Eight bolts carry the equipment shelf of a robot above its chassis plate. Each needs a part that sets the distance and takes the clamping force.

- Chassis top to shelf underside: 43.7 mm, the same at all eight, or the shelf is pulled crooked.
- An M6 bolt runs through the middle into a nut fixed in the chassis, and clamps with up to 9 kN. The nut is pressed in from below, and its 8.7 mm hole is open at the chassis's top.
- A plastic cover lies between the two plates. The part passes it through a 15 mm hole and must not load it.
- The space can get damp.
- 16,000 a year.

The clamp force goes straight down the bolt's line, so a plain tube is enough. Its outside is 14 mm, which clears the cover's hole by 0.5 mm all round and leaves the widest seat that fits. The bore is 6.6 mm for the M6 bolt.

The end faces, inside their chamfers, have 103 mm², so 9 kN loads the upper one to 87 MPa. The lower one stands over the nut's 8.7 mm hole, which leaves 77 mm² to bear, at 116 MPa. A plastic tube would creep at that stress and let the bolt go slack. Aluminium 6061-T6 carries it easily, and needs no coating in damp air.

It is drilled and parted from bar, then faced to 43.7 mm. The facing matters most, since all eight lengths must agree. The outer edges have 0.4 mm chamfers, which lead the tube through the cover. At 16,000 a year this is a simple job for a bar lathe.

CAD program (CadQuery, mm):

```python
"""Spacer."""

import cadquery as cq

CHASSIS_TOP = 209.5
SHELF_Z = 253.2

LENGTH = SHELF_Z - CHASSIS_TOP

spacer = (
    cq.Workplane("XY")
    .circle(7)
    .extrude(LENGTH)
    .faces("<Z or >Z")
    .edges()
    .chamfer(0.4)
    .cut(cq.Workplane("XY").circle(3.3).extrude(LENGTH))
)

result = spacer
```
